Hook-and-loop straps tighten the cuff of an arm prosthesis. Each strap needs a link through which it doubles back, so that the wearer can pull it tight from one side.

- The strap is 18 mm wide and 2 mm thick. One end folds round one side of the link, and the other end slides round the opposite side.
- Strap tension reaches about 40 N, so each fold pulls with 80 N.
- The link lies on the outside of a cuff about 65 mm across, under clothing. It should be flat, and no more than 20 mm long in the strap's direction.
- It must not cut the strap or scratch skin, and has to stand sweat and washing.

The yearly need is 10,000.

A rectangle of round wire does this job with no edge to cut the strap. I bend it from 2 mm wire in 316 stainless, which stands sweat without plating.

Between the wires the loop is 19.5 mm wide, so the 18 mm strap has 0.75 mm a side and cannot twist far. It is 12 mm long inside. The two folds take 2 mm each, which leaves 8 mm between them for threading. Outside it measures 16 mm along the strap.

With 80 N spread over a bar that is held at its corners, the bending stress is about 80 × 21.5 / 12 / 0.785 = 180 MPa, which drawn wire bears.

The four corners are bent to a radius of 2 mm at the wire's centre. The ends meet in the middle of one long bar and are butt-welded. That bar takes the fixed fold, so the strap covers the weld, and slides over it only when its spare length is let out.

The part in CadQuery (millimetres):

```python
"""Strap loop. Its ends are butt-welded inside the strap's fold; they are drawn as bent, just apart"""

import cadquery as cq

LOOP_WIRE, LOOP_W, LOOP_L, LOOP_R, LOOP_GAP = 2, 21.5, 14, 2, 0.2

x, y = LOOP_W / 2, LOOP_L / 2
wire = (
    cq.Workplane("XY")
    .moveTo(LOOP_GAP / 2, -y)
    .lineTo(x - LOOP_R, -y)
    .tangentArcPoint((LOOP_R, LOOP_R))
    .lineTo(x, y - LOOP_R)
    .tangentArcPoint((-LOOP_R, LOOP_R))
    .lineTo(-x + LOOP_R, y)
    .tangentArcPoint((-LOOP_R, -LOOP_R))
    .lineTo(-x, -y + LOOP_R)
    .tangentArcPoint((LOOP_R, -LOOP_R))
    .lineTo(-LOOP_GAP / 2, -y)
    .wire()
)
loop = cq.Workplane("YZ", origin=(LOOP_GAP / 2, -y, 0)).circle(LOOP_WIRE / 2).sweep(wire)

result = loop
```
